When the vise screw is backed out, something has to draw the jaw board with it. The screw's 30 mm shank has a groove, 22.5 mm in diameter and 9 mm wide, with full shank on both sides. The board's back has a pocket round the shank, 71 mm wide, 96 mm high and 7 mm deep, with 6 mm corners.

From the pocket's floor, the groove runs from 1.5 mm inside the board to 7.5 mm out towards the bench. The part goes in after the screw is through the board, and nothing may stand above the board's back. It draws with about 300 N, but must never take the clamping force, even when the board shrinks a little. The board may be drilled. We build 60 vises a year.

A closed ring can't pass the full shank, so the garter is two equal halves that slide into the groove from above and below. That makes 120 halves a year. Each is 70 mm wide, and the pair forms a 70 mm square, which leaves 13 mm of the pocket's height at each end to start a half clear of the shank.

The bore is 25 mm: free on the 22.5 mm groove, yet overlapping the shank by 2.5 mm all round. Plate 6 mm thick stands centred in the 9 mm groove with 1.5 mm each way, so clamping never reaches it. It also lies 1 mm below the board's back.

Mild steel is ample for 300 N. The halves are laser-cut with a 1 mm gap between them, then drilled and countersunk for two 5 mm wood screws each, tumbled and blackened.

The model, in FreeCAD:

```python
"""Garter. One of two halves.

The origin is on the shank's axis, in the face towards the bench; the pocket's floor is at z = -6.
"""

import FreeCAD as App
import Part
from FreeCAD import Vector

POCKET_R = 6
PLATE_T = 6
GARTER_W = 70
GARTER_BORE_D = 25
GARTER_SPLIT = 1
GARTER_SCREWS = [(-25, 22), (25, 22)]
CLEAR_D = 5.5
SINK_D = 10

DOWN = Vector(0, 0, -1)

garter = Part.makeBox(
    GARTER_W,
    (GARTER_W - GARTER_SPLIT) / 2,
    PLATE_T,
    Vector(-GARTER_W / 2, GARTER_SPLIT / 2, -PLATE_T),
)
corners = [
    e for e in garter.Edges
    if all(abs(v.Y - GARTER_W / 2) < 1e-6 for v in e.Vertexes)
    and e.BoundBox.ZLength > PLATE_T / 2
]
garter = garter.makeFillet(POCKET_R, corners)

garter = garter.cut(Part.makeCylinder(GARTER_BORE_D / 2, PLATE_T, Vector(0, 0, 0), DOWN))

for x, y in GARTER_SCREWS:
    top = Vector(x, y, 0)
    garter = garter.cut(Part.makeCylinder(CLEAR_D / 2, PLATE_T, top, DOWN))
    # 90 degree countersink: as deep as its radius
    garter = garter.cut(Part.makeCone(SINK_D / 2, 0, SINK_D / 2, top, DOWN))

result = garter
Part.show(result)
```
